The parcel lid turns on two stiff friction hinges, 0.35 N m each, screwed to a plastic skin only 1.2 mm thick. Left alone, the screws would work their way through it. Design a backing for the inside of the skin.

Each aircraft needs one on the lid's side and one on the body's side, 200 a year in all. On either side the four M3 screws stand in a straight row, at ±31 and ±55 mm from its middle. Lock nuts, 5.5 mm across flats, go on from inside. The skin is flat there over about 130 mm along the row, and the lid's seam runs 12.4 mm to one side of it.

Rain seldom gets there. Cords take the wind load on the open lid, so the hinges' own torque is what counts.

Both hinges together twist the skin with 0.7 N m, and a nut alone would press that into a few square millimetres of plastic. One strip behind all four screws spreads it along the row and makes the two hinges share it.

I laser-cut it flat from 2 mm 6061, thicker than the skin it supports. It is 11 mm wide and 121 mm long, so it stays on the flat and almost 7 mm short of the seam. The width is twice the nut's 5.5 mm. The ends are full half-circles about the outer screws, with no corners to dig into the plastic.

The four 3.4 mm holes are symmetrical about the middle, so the same strip serves lid and body and fits either way round.

CAD program (build123d, mm):

```python
"""Hinge strip. Spreads the hinges' torque over the skin"""

from build123d import *

SIDES = (-1, 1)
CORNERS = [(sx, sy) for sy in SIDES for sx in SIDES]
M3_CLEAR = 3.4
HINGE_X = 43
HINGE_HOLES = (24, 26)
STRIP_T = 2


def holes(d, points):
    with Locations(*points):
        Circle(d / 2, mode=Mode.SUBTRACT)


with BuildPart() as strip:
    with BuildSketch():
        SlotCenterToCenter(2 * HINGE_X + HINGE_HOLES[0], 11)
        holes(M3_CLEAR, [(s * HINGE_X + k * HINGE_HOLES[0] / 2, 0) for s, k in CORNERS])
    extrude(amount=STRIP_T)

result = strip.part
```
